Sheets for the stator of a small eight-pole servo motor. 180 make a stack 90 mm long, so 1,080,000 are needed a year. Radii and sizes in mm from the motor's axis.

- Rotor: 25.4 across, with an air gap of 0.5.
- Twelve coils, each wound round its own tooth. A coil's side is 1.7 thick at radius 15.6 and 3.4 at radius 22.6, with 0.25 of insulation between it and the tooth. Wedges close the slots at radius 14.7 to 15.3.
- Aluminium frame, bore 54, in which the stack must stay tight from 20 to 130 C. The frame can be heated to 180 C for assembly.
- The stack is handled and wound before it enters the frame, so it must hold together by itself.
- The field alternates at 270 Hz.

Over a million sheets a year means a progressive die, and 180 of them in 90 mm makes each 0.5 mm thick. M400-50A comes in that thickness.

The bore is 26.4 mm for the air gap. Each of the twelve teeth is 3.6 mm wide with parallel sides, so the coil lies flat against it. It gathers the flux of 6.9 mm of bore, so the field in it is 1.9 times that of the gap. The slot's back is square to the tooth for the same flat coil, and its mouth is 2 mm. The yoke that closes the ring is 3.2 mm thick behind the teeth and 2.4 mm behind the middle of each slot.

The outside is 54.1 mm. Between 20 and 130 C the frame outgrows the steel by about 0.07 mm, which leaves 0.03 of the 0.1 mm fit. Four half-sheared pegs, 1.5 mm across and 0.25 high, press into the pits of the sheet before and hold the pack. They stand behind teeth, where the yoke is joined by the tooth and has metal to spare. If every sheet had pegs, the die would also join each stack to the one before. So in the first of every 180 sheets the die pierces right through at these four places, leaving holes 1.48 mm across, like the pits, and no pegs. The second sheet's pegs press into these holes. The program builds both kinds, and its result is the usual sheet, which is 179 of every 180.

CAD program (CadQuery, mm):

```python
"""Lamination."""

import math
import cadquery as cq

SEAT_FIT = 0.02
SHRINK_FIT = 0.1
STATOR_D = 54
STATOR_BORE = 26.4
SHEET = 0.5
INTERLOCKS, INTERLOCK_R, INTERLOCK = 4, 24.2, (1.5, 0.25)      # half-sheared pegs, which the die presses into the pits of the sheet before
SLOTS, TOOTH, YOKE, SLOT_MOUTH, TOOTH_TIP = 12, 3.6, 3.2, 2, (0.9, 1.8)


def polar(radius, angle):
    return radius * math.cos(math.radians(angle)), radius * math.sin(math.radians(angle))


def slot_corners():
    """Half a slot, which lies along +x, from the tooth's tip to the yoke."""
    along_tooth = lambda r: polar(math.hypot(r, TOOTH / 2), 180 / SLOTS - math.degrees(math.atan2(TOOTH / 2, r)))
    bore, yoke = STATOR_BORE / 2, STATOR_D / 2 - YOKE
    return [(bore + TOOTH_TIP[0], SLOT_MOUTH / 2), along_tooth(bore + TOOTH_TIP[1]), along_tooth(yoke)]


def slot_outline():
    """A slot between two teeth; its back is square to each tooth, so that the coils lie flat."""
    ridge = (STATOR_D / 2 - YOKE) / math.cos(math.pi / SLOTS)
    half = [(STATOR_BORE / 2 - 1, SLOT_MOUTH / 2), *slot_corners()]
    return cq.Workplane("XY").polyline([*[(x, -y) for x, y in half], (ridge, 0), *half[::-1]]).close()


def star(outside, bore, height):
    """The stator's section, extruded; a tooth points along +x."""
    body = cq.Workplane("XY").circle(outside / 2).circle(bore / 2).extrude(height)
    slot = slot_outline().extrude(height)
    for i in range(SLOTS):
        body = body.cut(slot.rotate((0, 0, 0), (0, 0, 1), (180 + 360 * i) / SLOTS))
    return body


def interlocks(z, diameter):
    return (
        cq.Workplane("XY", origin=(0, 0, z))
        .polarArray(INTERLOCK_R, 0, 360, INTERLOCKS)
        .circle(diameter / 2)
        .extrude(INTERLOCK[1])
    )


lamination = (
    star(STATOR_D + SHRINK_FIT, STATOR_BORE, SHEET)
    .cut(interlocks(0, INTERLOCK[0] - SEAT_FIT))
    .union(interlocks(SHEET, INTERLOCK[0]))
)

result = lamination
```
